A lifter's twist-grip valve needs a body that covers its turning disc and guides the grip's stem. From the flat seat that it is screwed to, a 126 mm disc and the springs above it take up 31.5 mm, and the rubber grip, 119 mm long, begins at 49 mm; the 20 mm stem runs in a flanged plastic bush of 23 mm outside, with a 30 mm flange 1.5 mm thick on the inner side, and its 8 mm tip turns in the 6 mm thick seat. Two silencers with G3/4 threads let outside air in from the side, four M6 screws come through the seat from behind, and the operator may lean on the grip with 200 N. Forty are made a year, for indoor use.

This body hangs at the operator's hand, so weight counts. In 6061 aluminium it comes to about 1.3 kg; steel would make it nearly 4 kg. I turn it from a sawn disc, with cavity and bush seat cut in one chucking so that stem and disc share an axis. Then it is drilled, tapped and painted.

The cavity is 130 mm across and 33 mm deep. That gives the disc 2 mm all round and leaves 1.5 mm above the springs for the bush's flange. The end wall is 15 mm thick and holds the bush in a 23 mm bore. With 200 N on the grip the bush carries about 500 N, or 1.5 MPa.

The outside is 159 mm, which makes the rim 14.5 mm thick. It takes the G3/4 threads over its full thickness and leaves about 4 mm of metal on each side of the M6 holes, on a 144 mm circle. The air ports sit 19.5 mm from the seat, so they open wholly into the cavity.

The model, in build123d:

```python
"""Valve housing."""

import math
from collections import namedtuple
from build123d import *

LOW = (Align.CENTER, Align.CENTER, Align.MIN)
Z = Vector(0, 0, 1)
Bore = namedtuple("Bore", "at along d depth pitch blind", defaults=(0, False))  # a drilled hole, tapped if it has a pitch


def sin(degrees):
    return math.sin(math.radians(degrees))


def cos(degrees):
    return math.cos(math.radians(degrees))


def polar(r, degrees, z=0):
    return Vector(r * cos(degrees), r * sin(degrees), z)


PITCH = {5: 0.8, 6: 1, 8: 1.25, 10: 1.5, 12: 1.75, 14: 2, 16: 2}
G34 = (26.44, 1.814)
PIN_BUSH_D = 23
HOUSING_D, HOUSING_H, CAVITY_D, CAVITY_H = 159, 48, 130, 33
HOUSING_PCD, HOUSING_ANGLES = 144, range(60, 360, 90)
SILENCER_Z, SILENCER_ANGLES = 19.5, (78, 120)
HOUSING_HOLES = [*(Bore(polar(HOUSING_PCD / 2, a), Z, 6, 14, PITCH[6], True) for a in HOUSING_ANGLES),
                 *(Bore(polar(HOUSING_D / 2, a, SILENCER_Z), -polar(1, a), G34[0], 28, G34[1]) for a in SILENCER_ANGLES)]


def pilot(bore):
    """Diameter and full depth of the drill that makes the hole, or goes before its tap."""
    if bore.pitch:
        return round(bore.d - bore.pitch + 0.01, 1) if bore.d < 14 else round((bore.d - bore.pitch) * 2) / 2, bore.depth + 3 * bore.pitch * bore.blind
    return bore.d, bore.depth


def drill(bores):
    """Takes holes out of the part that is being built; a blind one ends in its pilot drill's point."""
    for bore in bores:
        with Locations(Plane(bore.at, z_dir=bore.along)):
            Cylinder(bore.d / 2, bore.depth, align=LOW, mode=Mode.SUBTRACT)
            if bore.blind:
                d, depth = pilot(bore)
                Cylinder(d / 2, depth, align=LOW, mode=Mode.SUBTRACT)
                with Locations((0, 0, depth)):
                    Cone(d / 2, 0, 0.3 * d, align=LOW, mode=Mode.SUBTRACT)


def contour(steps, edge=1.0, inside=False):
    """(r, z) along turned steps (d, from z, to z), with a chamfer on every corner that stands out."""
    way, points = (1 if inside else -1), []
    for k, (d, z0, z1) in enumerate(steps):
        before, after = (steps[j][0] if 0 <= j < len(steps) else d + way * 9 for j in (k - 1, k + 1))
        points += [(d / 2 + way * edge, z0), (d / 2, z0 + edge)] if (before - d) * way > 2 * edge else [(d / 2, z0)]
        points += [(d / 2, z1 - edge), (d / 2 + way * edge, z1)] if (after - d) * way > 2 * edge else [(d / 2, z1)]
    return points


def revolved(points):
    with BuildPart() as body:
        with BuildSketch(Plane.XZ):
            Polygon(*points, align=None)
        revolve(axis=Axis.Z)
    return body.part


def solid_of(outline):
    return revolved([(0, outline[0][1]), *outline, (0, outline[-1][1])])


HOUSING_OUTLINE = [(HOUSING_D / 2 - 0.5, 0), (HOUSING_D / 2, 0.5), (HOUSING_D / 2, HOUSING_H - 2), (HOUSING_D / 2 - 2, HOUSING_H)]
HOUSING_INSIDE = contour([(CAVITY_D, 0, CAVITY_H), (PIN_BUSH_D, CAVITY_H, HOUSING_H)], 0.5, inside=True)  # 23 H7

with BuildPart() as housing:
    add(solid_of(HOUSING_OUTLINE))
    add(solid_of(HOUSING_INSIDE), mode=Mode.SUBTRACT)
    drill(HOUSING_HOLES)

result = housing.part
```
